A finger-sized cap works the power switch of a household meter through its back panel. 5,000 are needed a year.

Measured from the panel's inside face:

- The panel is 2 mm thick. Its opening is 8.3 mm along the slide and 5.3 across, and flares by 0.5 mm all round at the inside face.
- The switch's face lies 1.7 mm inside. Its lever, 2 by 2 mm, reaches 2.3 mm out past the panel's inside face and travels 2 mm.
- The lever may sit 0.3 mm off its place in any direction across its axis.
- The cap must push the lever through its whole travel both ways, stay captive, and keep the opening covered.
- A thumb must find and grip it without looking; a hard push is 20 N along the slide.
- It goes on to the lever first, and the panel is fitted over it.

Allowing 0.3 mm a side round the lever makes the socket 2.6 mm square and adds 0.6 to the cap's stroke. A lever that sits 0.3 mm off along the slide, one way or the other, adds another 0.6: 3.2 mm in all. The knob is therefore 8.3 - 3.2 = 5.1 mm long. At 5.7 mm it would have a stroke of only 2.6, and with the lever 0.3 mm off, the panel would stop it at one end while the lever is still 0.3 mm short of home.

With the lever in its place, the knob is still 0.3 mm from the opening's end when the lever comes home, so the switch has to take the 20 N alone. Even at the tip of its acetal lever, 4 mm out, that makes 80 N mm on a section of 1.33 mm³, or 60 MPa, just under the yield of about 65. The switch's own stops must be tried at 20 N on a sample.

A 12.6 by 8 by 1.2 mm plate behind the panel keeps the cap captive. At either end of the stroke it still reaches 4.7 mm past the opening's middle, where the flared mouth ends at 4.65; a 12 mm plate would reach only 4.4. It also clears the switch by 0.5 mm.

The knob stands 2.5 mm proud, with three grooves across the slide for the thumb, 1.2 mm apart, which leaves 0.3 mm of flat outside the outer two. Its top edge is chamfered to find the opening during assembly, and so is the socket's mouth for the lever.

ABS moulds such small walls cleanly, down to about 1.15 mm beside the lever. The tool parts under the plate, where no line shows.

The model, in build123d:

```python
"""Slider cap. Along z, from the face that runs on the inside of the panel; y is up."""

from build123d import *

WALL = 2
DRAFT = 1
LEAD_IN = 0.3
CAP_FLANGE_T = 1.2
CAP_PROUD = 2.5
# the knob's length leaves room in the opening for a lever that sits 0.3 off along the slide
KNOB, KNOB_PLATE, KNOB_LEAD, GROOVES, GROOVE_PITCH = (5.1, 5), (12.6, 8), 0.5, 3, 1.2
SLIDE_LEVER = (2, 4, 2)
FORK_PLAY = 0.3

top = WALL + CAP_PROUD
with BuildPart() as cap:
    with BuildSketch():
        RectangleRounded(*KNOB, 1)
    extrude(amount=top)
    draft(cap.faces() - cap.faces().filter_by(Axis.Z), Plane.XY, DRAFT)
    chamfer(cap.edges().group_by(Axis.Z)[-1], KNOB_LEAD)
    with BuildSketch():
        RectangleRounded(*KNOB_PLATE, 1)
    extrude(amount=-CAP_FLANGE_T)
    with BuildSketch(Plane.XZ):  # thumb grooves
        with Locations((0, top + 0.2)), GridLocations(GROOVE_PITCH, 0, GROOVES, 1):
            Circle(0.5)
    extrude(amount=KNOB[1], both=True, mode=Mode.SUBTRACT)
    with BuildSketch(Plane.XY.offset(-CAP_FLANGE_T)):  # fork, with play round the lever
        Rectangle(SLIDE_LEVER[0] + 2 * FORK_PLAY, SLIDE_LEVER[2] + 2 * FORK_PLAY)
    extrude(amount=SLIDE_LEVER[1], mode=Mode.SUBTRACT)
    chamfer(cap.faces().sort_by(Axis.Z)[0].inner_wires()[0].edges(), LEAD_IN)

result = cap.part
```
